- Bed of the upper axis of an XY stage. 200 a year, plus 200 bases 676 mm long with the same cross-section interfaces.
- Datum: mid-length, mid-width, underside. Side faces at y ±89, ends at x ±274.
- Below: a carriage with M6 threads at x ±66, y ±52.5. 6 mm dowels stand 10 mm proud at (−54, −52.5) and (54, 52.5). The base must turn 0.4 mrad each way about the first. The axis can also be used alone, bolted to a flat machine bed with M6 screws.
- Rails: 15 mm wide, 500 mm long, at y ±66, z 46; M3 every 40 mm. The +y rail is the reference.
- Motor track: 80 mm wide, back at y 47, on z 25; M5 on y 40 every 64 mm.
- End plates: M8 at y ±46.5, z 10.5. Their 14 mm lifting holes are at y ±74.5, z 33, with an 8 mm hollow in the base behind each.
- Stop blocks on z 25: M6 at x ±266.5, y ±23.
- Scale tape, 6 mm wide, outside +y at z 52.25, parallel to the reference rail.
- M3 fittings anywhere along both sides, at z 13.5 and 32.5; five M3 cable clips and an earth terminal underneath.

The interfaces run the whole length and 400 bases a year share them, so one extrusion die in 6063-T6 serves both lengths. The die gives the channel and the side grooves for M3 square nuts, which let fittings slide to their place. Each length is then sawn, milled and anodised.

The +y rail gets a 2 mm shoulder, and the other seat has 0.3 mm of play so that its rail can be set from the first. The scale's land stands 0.5 mm proud of the side, so it can be milled in the same set-up as that shoulder.

The first dowel hole is 6.03 mm and the second 6.2 mm. They are 150.6 mm apart, so the base turns 0.1/150.6 = 0.66 mrad each way, more than the 0.4 asked. The four M6 screws go down through the 25 mm channel floor, with their heads sunk 10 mm. Ten more M6 holes follow at 128 mm pitch. Six M3 threads underneath take the clips and earth.

Used alone on a flat bed, the base as drawn misses its earth: the terminal and the clips stand out underneath, where the bed leaves no room. The clips can come off, as they only lead cables to the axis below. The earth needs one more M3 thread, 8 mm deep and left bare in anodising, in the −y side at x −205, z 5.5, as on the 676 mm base.

The part in build123d (millimetres):

```python
"""Upper base."""

import math
from types import SimpleNamespace
from build123d import *

LOWER = SimpleNamespace(
    name="Lower", joint="y", base_l=676, stroke=304, at=50, force=145, module_l=320, guard_l=608, guard_screws=5,
    switches=((-300, 1), (-277, -1), (284, 1)), clips=(-220, 10, 252),  # a switch: its place, and the way its ears point
    chain_r=40, chain_z=4, floor_z=0, floor_ties=(),
    carriage_l=272, block_span=192, flags=(-132, 117), box_x=-109, holder_x=17, links=17, anchor_x=6, lead_clips=(44, -32, -96),
    forcer_l=258, coils=9, head_x=112, flag="Long flag", tie="Wide cable tie", tie_span=36,
)
UPPER = SimpleNamespace(
    name="Upper", joint="x", base_l=548, stroke=272, at=-39, force=90, module_l=256, guard_l=480, guard_screws=4,
    switches=((-231, 1), (-208, -1), (232, 1)), clips=(-151, 68, 200),
    chain_r=38, chain_z=7, floor_z=3, floor_ties=(-41, -60), flag="Flag", tie="Cable tie", tie_span=25,
    carriage_l=178, block_span=114, flags=(-82, 82), box_x=-62, holder_x=43, links=20, anchor_x=-30, lead_clips=(-33, -61),
    forcer_l=162, coils=6, head_x=30,
)
WIDTH = 178
SIDE = WIDTH / 2
PITCH = {3: 0.5, 4: 0.7, 5: 0.8, 6: 1, 8: 1.25}
CLEAR = {3: 3.4, 4: 4.5, 5: 5.5, 6: 6.5, 8: 9}
CBORE = {3: 6, 4: 8, 5: 9.5, 6: 11, 8: 14}
RUN_OUT = 2  # pitches drilled beyond a blind thread
LEAD_IN = 0.3
FLOOR_Z, END_Z, SEAT_Z, SHELF_Z, WALL_Z = 25, 42, 46, 48, 57
CHANNEL_W, WALL_T, END_RELIEF, PROFILE_R = 117, 4, 24, 0.5
SLOT_Z = (13.5, 32.5)
SLOT_MOUTH, SLOT_LIP, SLOT_W = 3.5, 1.5, 5.8  # takes JIS B 1163 M3 square nuts
SLOT_ROOM, SLOT_DEPTH = 2.8, 6.5  # a nut can give way by 0.4 only; the screw's tip runs on into a narrow relief
LAND_H = 0.5  # the scale's seat stands proud of the far wall, and is milled with the master rail's shoulder
VOID_W, VOID_H, VOID_Z = 35, 8, 10
BED_PITCH, BED_END, BED_SINK = 128, 18, 10
BED_SPAN = 105
FOLLOWER_PLAY = 0.3  # the second rail is set from the master
DOWEL_D = 6
DOWEL_X = 54
DOWEL_SLIP = 0.03
DOWEL_TRIM = 0.2  # play at the second dowel: the upper axis turns 0.66 mrad each way about the first, and the datums leave 0.4 at most
BASE_THREAD = {3: 8, 5: 13, 6: 12, 8: 12}  # depth by size
LOWER_EARTH_AT, UPPER_EARTH_AT = (-205, -SIDE, 5.5), (-104, -30, 0)  # M3, left bare in anodising
TRUNK_CLIPS = ((-212, -70, 180), (-159.5, -30, 90), (-140, 28.5, 180))  # screw and turn of the clips that carry the limit cable under the upper base
TOW_CLIPS = ((-124, -22, 90), (-150, -22, -90))  # and of those that hold the upper motor and encoder cables at the lower chain's moving end
PLATE_SCREW_SPAN = 93
PLATE_SCREW_Z = 10.5
LIFT_SPAN = 149
LIFT_Z = 33
PORT_D = 8  # hollows of the profile behind the lifting holes
STOP_T = 15
STOP_SCREW_SPAN = 46
RAIL_SPAN = 132
RAIL_W = 15
RAIL_PITCH = 40
TRACK_BACK = 47
SPACER_W = 14
SPINE_Y = TRACK_BACK - SPACER_W / 2
TRACK_PITCH = 64
DOWN = (0, 0, -1)
AHEAD = (1, 0, 0)
BACK = (-1, 0, 0)
FAR = (0, 1, 0)
NEAR = (0, -1, 0)
ON_FLOOR = (Align.CENTER, Align.CENTER, Align.MIN)


def row(pitch, count):
    return [(i - (count - 1) / 2) * pitch for i in range(count)]


def pair(span):
    return row(span, 2)


def grid(xs, ys):
    return [(x, y) for x in xs for y in ys]


def rail_length(stage):
    return stage.base_l - 2 * END_RELIEF


def rail_holes(stage):
    return row(RAIL_PITCH, rail_length(stage) // RAIL_PITCH + 1)


def bed_holes(stage):
    holes = grid(row(BED_PITCH, (stage.base_l - 2 * BED_END) // BED_PITCH + 1), pair(BED_SPAN))
    return holes + stack_holes() if stage is UPPER else holes


def stack_holes():
    return grid(pair(RAIL_SPAN), pair(BED_SPAN))


def stack_dowels():
    return list(zip(pair(2 * DOWEL_X), pair(BED_SPAN)))


def base_earth(stage):
    """The mouth of a base's earth thread, and its outward direction."""
    return (LOWER_EARTH_AT, NEAR) if stage is LOWER else (UPPER_EARTH_AT, DOWN)


def base_small_threads(stage):
    return [base_earth(stage)] + [((x, y, 0), DOWN) for x, y, _ in TRUNK_CLIPS + TOW_CLIPS if stage is UPPER]


def stop_holes(stage):
    return grid(pair(stage.base_l - STOP_T), pair(STOP_SCREW_SPAN))


def module_holes(stage):
    return row(TRACK_PITCH, stage.module_l // TRACK_PITCH)


def track_holes(stage):
    return [(middle + x, SPINE_Y) for middle in pair(stage.module_l) for x in module_holes(stage)]


def aim(point, way):
    """A place whose z points along way, with its x level."""
    return Plane(point, x_dir=FAR if way[0] else AHEAD, z_dir=way).location


def level(points, z):
    return Locations(*[(x, y, z) for x, y in points])


def tap_drill(d):
    return round(d - PITCH[d] + 0.01, 1)


def drilled(d, depth, wide=0, wide_depth=0):
    """The room of a blind hole below z = 0 with its drill point, opened to wide as far as wide_depth."""
    tip = depth + d / 2 / math.tan(math.radians(59))
    mouth = [(wide / 2, 0), (wide / 2, -wide_depth), (d / 2, -wide_depth)] if wide else [(d / 2, 0)]
    with BuildPart() as room:
        with BuildSketch(Plane.XZ):
            Polygon((0, 0), *mouth, (d / 2, -depth), (0, -tip), align=None)
        revolve(axis=Axis.Z)
    return room.part


def tapped(d, depth):
    return drilled(tap_drill(d), depth + RUN_OUT * PITCH[d], d, depth)


def base_section(stock=0.0):
    """The extruded section; stock lies on the underside, the channel floor, the rail seats, their shoulders and, twice as thick, on the scale's land."""
    shoulder = (RAIL_SPAN + RAIL_W) / 2 - stock
    half = lambda play: [(SIDE, -stock), (SIDE, WALL_Z), (SIDE - WALL_T, WALL_Z), (SIDE - WALL_T, SHELF_Z), (shoulder + play, SHELF_Z),
                         (shoulder + play, SEAT_Z + stock), (CHANNEL_W / 2, SEAT_Z + stock), (CHANNEL_W / 2, FLOOR_Z + stock)]
    with BuildSketch() as section:
        Polygon(*half(0), *[(-y, z) for y, z in reversed(half(FOLLOWER_PLAY))], align=None)
        fillet(section.vertices().filter_by(lambda v: abs(v.X) > SIDE - WALL_T - 1 and v.Y > SEAT_Z), PROFILE_R)
        with Locations((SIDE - WALL_T / 2, SHELF_Z)):
            Rectangle(WALL_T / 2 + LAND_H + 2 * stock, WALL_Z - SHELF_Z, align=Align.MIN)
        with Locations(*grid(pair(WIDTH - SLOT_DEPTH), SLOT_Z)):
            Rectangle(SLOT_DEPTH, SLOT_MOUTH, mode=Mode.SUBTRACT)
        with Locations(*grid(pair(WIDTH - 2 * SLOT_LIP - SLOT_ROOM), SLOT_Z)):
            RectangleRounded(SLOT_ROOM, SLOT_W, 0.4, mode=Mode.SUBTRACT)
        with Locations((0, VOID_Z)):
            SlotOverall(VOID_W, VOID_H, mode=Mode.SUBTRACT)
        with Locations(*grid(pair(LIFT_SPAN), [LIFT_Z])):
            Circle(PORT_D / 2, mode=Mode.SUBTRACT)
    return section.sketch


stage = UPPER

with BuildPart() as part:
    extrude(Plane.YZ * base_section(), amount=stage.base_l / 2, both=True)
    with level(grid(pair(stage.base_l), [0]), END_Z):
        Box(2 * END_RELIEF, WIDTH + 2 * LAND_H, WALL_Z, align=ON_FLOOR, mode=Mode.SUBTRACT)
    with level(grid(rail_holes(stage), pair(RAIL_SPAN)), SEAT_Z):
        add(tapped(3, BASE_THREAD[3]), mode=Mode.SUBTRACT)
    with level(track_holes(stage), FLOOR_Z):
        add(tapped(5, BASE_THREAD[5]), mode=Mode.SUBTRACT)
    with level(stop_holes(stage), FLOOR_Z):
        add(tapped(6, BASE_THREAD[6]), mode=Mode.SUBTRACT)
    with level(bed_holes(stage), FLOOR_Z):
        CounterBoreHole(CLEAR[6] / 2, CBORE[6] / 2, BED_SINK)
    with Locations(*[aim((way[0] * stage.base_l / 2, y, PLATE_SCREW_Z), way) for way in (AHEAD, BACK) for y in pair(PLATE_SCREW_SPAN)]):
        add(tapped(8, BASE_THREAD[8]), mode=Mode.SUBTRACT)
    with Locations(*[aim(*hole) for hole in base_small_threads(stage)]):
        add(tapped(3, BASE_THREAD[3]), mode=Mode.SUBTRACT)
    if stage is UPPER:
        for (x, y), play in zip(stack_dowels(), (DOWEL_SLIP, DOWEL_TRIM)):
            with Locations(aim((x, y, 0), DOWN)):
                CounterSinkHole((DOWEL_D + play) / 2, (DOWEL_D + play) / 2 + LEAD_IN, counter_sink_angle=90)

result = part.part
```
